A caster's fork hangs on, and is held from tipping by, a lower ring of 18 loose 4.5 mm balls, and this fixed race supports them from below. All depths are from the underside of the upper race, against which the piece is riveted by a 10 mm pin: the ball centres lie at 6.41 mm on a 26.3 mm circle, with 0.025 mm of play beneath. The piece must reach up through a 23 mm hole in the turning fork, whose skirt is 39 mm across inside, and must take the pin's spread end, 15 mm across and 3 mm high, on its underside. A kerb knock presses at least 830 N down on one side of the ring. The shop needs 200,000 a year.

The distance from the upper race to this track decides whether the swivel is loose or jammed. I put it into one pressing: a hollow boss that bears on the upper race, with the track 8.69 mm below its top. Riveting then clamps the boss and not the balls, and the press restrikes this one height to size.

The boss is 21.5 mm across, so the fork's hole clears it by about 0.75 mm all round. Inside it is 17.5 mm wide, enough for the spread rivet. The track has a 2.4 mm radius and climbs 40 degrees on its outer side before it runs into a flat edge, 34 mm across. That stays 2.5 mm inside the skirt.

The material is 2 mm DC01, drawn in stages with 3 mm bends, then case-hardened for the balls, zinc plated and baked.

The model, in OpenSCAD:

```openscad
// Race cup. Its boss rises through the fork and bears on the upper race. Origin: the middle of that face

$fn = 96;

HEIGHT = 130;
PLATE_T = 2;
DISH_H = 3;
BALL_D = 4.5;
TRACK_R = 2.4;  // radius of every ball track
COIN = 0.2;  // depth to which those in the upper race and the fork are coined (this one is drawn)
RACE_PLAY = 0.05;  // of each row: little, so that many balls share the load
CAP_STEP = 0.8;
CAP_T = 2;
CUP_D = 34;
CUP_T = 2;
CUP_SLOPE = 40;
FORK_T = 2;
BEND_R = 3;
SKIRT_D = 43;
CROWN_SLOPE = 52;
PIN_D = 10;
PIN_PLAY = 0.2;
UPPER_R = SKIRT_D / 2 - BEND_R;
CROWN_STEP = 2 * TRACK_R + FORK_T;
LOWER_R = UPPER_R - CROWN_STEP * sin(CROWN_SLOPE);
CROWN_RISE = CROWN_STEP * (1 - cos(CROWN_SLOPE));
CAP_Z = HEIGHT - PLATE_T - DISH_H;
CUP_Z = CAP_Z - CAP_T;
SEAT = (BALL_D + RACE_PLAY) / 2;  // a ball's centre to the floor of its track
UPPER_Z = CUP_Z - CAP_STEP + COIN - SEAT;
CROWN_Z = UPPER_Z - SEAT + COIN;
LOWER_Z = CROWN_Z + CROWN_RISE - FORK_T + COIN - SEAT;
BOSS_H = CUP_Z - LOWER_Z + SEAT;  // the cup's top to its track: this sets the swivel's play

// The centres of the section's three bends: boss, track and lip
BOSS_X = LOWER_R - TRACK_R - BEND_R;
TRACK_Z = TRACK_R - BOSS_H;
SLOPE_X = sin(CUP_SLOPE);  // from the track's centre to the lip's
SLOPE_Z = -cos(CUP_SLOPE);
LIP_X = LOWER_R + (TRACK_R + BEND_R) * SLOPE_X;
LIP_Z = TRACK_Z + (TRACK_R + BEND_R) * SLOPE_Z;

HOLE_R = (PIN_D + PIN_PLAY) / 2;
INNER_R = BEND_R - CUP_T;  // the boss's and the lip's bends, on the underside
OUTER_R = TRACK_R + CUP_T;  // the track's bend, on the underside

// Points of an arc from angle a to angle b; first = 1 leaves out the starting point
function arc(centre, r, a, b, first = 0) =
    let (steps = ceil($fn * abs(b - a) / 360))
    [for (i = [first:steps])
        let (t = a + (b - a) * i / steps)
        centre + r * [cos(t), sin(t)]];

module cup() {
    rotate_extrude()
        polygon(concat(
            // top face, from the pin's hole to the rim
            [[HOLE_R, 0]],
            arc([BOSS_X, -BEND_R], BEND_R, 90, 0),
            arc([LOWER_R, TRACK_Z], TRACK_R, 180, 270 + CUP_SLOPE),
            arc([LIP_X, LIP_Z], BEND_R, 90 + CUP_SLOPE, 90, first = 1),
            [[CUP_D / 2, LIP_Z + BEND_R]],
            // underside, back to the hole
            [[CUP_D / 2, LIP_Z + INNER_R]],
            arc([LIP_X, LIP_Z], INNER_R, 90, 90 + CUP_SLOPE),
            arc([LOWER_R, TRACK_Z], OUTER_R, 270 + CUP_SLOPE, 180, first = 1),
            arc([BOSS_X, -BEND_R], INNER_R, 0, 90),
            [[HOLE_R, -CUP_T]]
        ));
}

cup();
```
